Every servo motor needs its ratings on its side, readable for as long as the motor runs. A set has three motors, so we need 60,000 a year. I want one size of blank for all of them, with only the print changing.

It goes on a painted aluminium housing that comes near 100 °C and gets splashed with coolant. The smooth flats differ between the motors. The narrowest is 38 mm across, on the small motor, and the shortest is 80 mm along the axis, on the large one. Keep off the edges of the flats, where a label starts to lift. It carries no load.

One blank has to suit the narrowest flat and the shortest one, 38 by 80 mm. I make it 34 by 56 mm. That leaves 2 mm to each long edge on the small motor and 12 mm at each end on the large one.

The material is PET film, 0.25 mm thick and held by adhesive. It stands coolant and 100 °C, where paper would soak and PVC would soften. A riveted metal plate would last longer, but needs holes in a sealed housing.

The blanks are cut on a steel-rule die. Their corners have a radius of 2 mm, because a sharp corner is the first to peel when someone wipes the motor.

The part in FreeCAD (millimetres):

```python
"""Rating label."""

import FreeCAD as App
import Part
from FreeCAD import Vector

LABEL = (34, 56, 0.25)


def make_rating_label():
    w, l, t = LABEL
    radius = 2
    label = Part.makeBox(w, l, t, Vector(-w / 2, -l / 2, 0))
    corners = [e for e in label.Edges if abs(e.BoundBox.ZLength - t) < 0.01]
    return label.makeFillet(radius, corners)


result = make_rating_label()
Part.show(result)
```
